In a vibratory feeder's drive, each magnet hangs on an upright steel post, 20 mm thick, 102 wide and 155 high, welded to a 50 mm base plate. The magnet pulls the post forward with up to 1290 N, 120 times a second, 119 mm above the base. Design a brace for the post's foot, on its rear side.

Measured from the corner between the post's rear face and the base: the base ends 40 mm behind it. Two 22 mm holes go through the post, with centres 40 mm up and 13.5 mm to each side of its middle; they must stay open. Post and base are mild steel, and the whole weldment is plated. The air is damp at times. We need 120 a year.

The pull gives 1290 x 119 = 154 N m at the foot. The post alone would see 23 N/mm² there, and 26 across its two holes, so strength isn't the question. What I want is a stiff foot and a weld that isn't worked open at every pull.

A single upright plate on the post's middle line gives the stiff foot, and its bevelled edges give the weld. It is 24 mm long, which makes the foot 44 mm deep instead of 20 and stays well inside the base's edge.

Post and rib together have a second moment of area of 204,000 mm⁴ at the foot, against 68,000 for the post alone, and the rib's rear end lies 31.3 mm from their neutral axis. So each pull stretches the post's rear seam with 5.5 N/mm² instead of 23, but the rib's rear end with 23.5. Two fillets of 4 mm throat would carry 23.5 x 12 / 8 = 35 N/mm² there, and for endless pulls a fillet's throat is good for about 15. Both its lower edges therefore have 5 mm bevels at 45°, so that its foot can be welded right through; such a joint is good for about 29.

The holes set its height. With 12 mm plate, the rib's faces lie 6 mm off the middle, where the holes' edge is 32 mm up. A rib that met the post at 31 would pass just below them.

That would clear the plate, but not its weld. A 6 mm fillet round the top would reach 37 and run into the holes, whose lowest edge is 29 mm up; left unwelded there, the joint would hold plating bath and rust. So the rib meets the post at 22, where the same fillet ends at 28. Its top falls to 19 at the rear, with a 2 mm corner.

Both its edges against the post have the same bevels as the foot. The pull on the foot, 4.2 kN at 14.5 mm behind the post, tips the rib away from the post with 61 N m. The upright seam, 28 mm high with its fillet, holds that with a stress that grows from nothing at the corner to the most at the top. With two plain fillets that would be 3 x 61,000 / (8 x 28²) = 29 N/mm², twice what they are good for; welded right through, it is 3 x 61,000 / (12 x 28²) = 19, against 29.

It is laser cut from mild steel to suit the weld, bevelled on a mill, tumbled, and nickel plated with the base.

The model, in CadQuery:

```python
"""Post rib. Stands behind the post and braces it against the magnet's pull.

The origin is the corner between post and base, on the post's middle line: x runs to the rear, y up and z across the post.
"""

import cadquery as cq

GUSSET_T = 12
RIB_L, RIB_H, RIB_TOE = 24, 22, 19  # a 6 mm fillet round the top stays below the post's holes
BEVEL = 5  # at 45°, so that foot and post edge can be welded right through

result = (
    cq.Workplane("XY")
    .workplane(offset=-GUSSET_T / 2)
    .polyline([(0, 0), (RIB_L, 0), (RIB_L, RIB_TOE), (0, RIB_H)])
    .close()
    .extrude(GUSSET_T)
    .edges("|Z")
    .edges(cq.selectors.NearestToPointSelector((RIB_L, RIB_TOE, 0)))
    .fillet(2)
    .faces("<X or <Y")
    .edges("not |Z")
    .chamfer(BEVEL)
)
```
